Each axis of a benchtop robot finds its zero when something opaque on the carriage enters a fixed slotted light switch. The carriage's flat underside has two M3 threads 9 mm apart along the travel, 6.5 mm to one side of the slot's middle plane. Measured down from that underside, the switch begins at 5 mm and its slot, 5 mm wide, ends at 14 mm. At the end of travel the part's middle stands at the light beam; in a crash the carriage runs up to 7.6 mm further, and the beam must stay blocked. Three per robot, 1,800 a year.

The part only has to block light and keep its shape, so it is an L of 1 mm galvanised steel, laser cut with one bend, and needs no coating.

The blade reaches 11 mm below the carriage. That puts 6 mm of it inside the switch and leaves 3 mm above the slot's floor. Centred in the 5 mm slot, it has 2 mm on each side, enough for the play of two 3.4 mm holes on M3 screws.

Its length along the travel is 16 mm. From the middle that is 8 mm each way, so the beam stays blocked through the 7.6 mm overrun, and a carriage resting on its buffers still reads as home. The foot is 10.5 mm wide over the bend and 1 mm thick, which leaves room for low screw heads above the switch.

CAD program (CadQuery, mm):

```python
"""Home flag."""

import cadquery as cq

LEFT = (-1, 0, 0)
BACK = (0, 1, 0)
CLEARANCE = {3: 3.4, 4: 4.5, 5: 5.5, 6: 6.6}
FLAG_T, FLAG_L, FLAG_FOOT, FLAG_BLADE = 1, 16, 10, 11
FLAG_SCREWS = [(-4.5, 6.5), (4.5, 6.5)]


def angle(leg_x, leg_y, t):
    """The section of an L, from its outer corner."""
    return [(0, 0), (leg_x, 0), (leg_x, t), (t, t), (t, leg_y), (0, leg_y)]


flag = (
    cq.Workplane(cq.Plane(origin=(0, -FLAG_T / 2, 0), xDir=BACK, normal=LEFT))
    .polyline(angle(FLAG_FOOT + FLAG_T / 2, FLAG_BLADE, FLAG_T))
    .close()
    .extrude(FLAG_L / 2, both=True)
    # the bend
    .edges("|X and <Y and >Z")
    .fillet(2 * FLAG_T)
    .edges(cq.selectors.NearestToPointSelector((0, FLAG_T / 2, -FLAG_T)))
    .fillet(FLAG_T)
    # the screws' clearance holes
    .copyWorkplane(cq.Workplane("XY"))
    .pushPoints(FLAG_SCREWS)
    .hole(CLEARANCE[3], FLAG_T)
)

result = flag
```
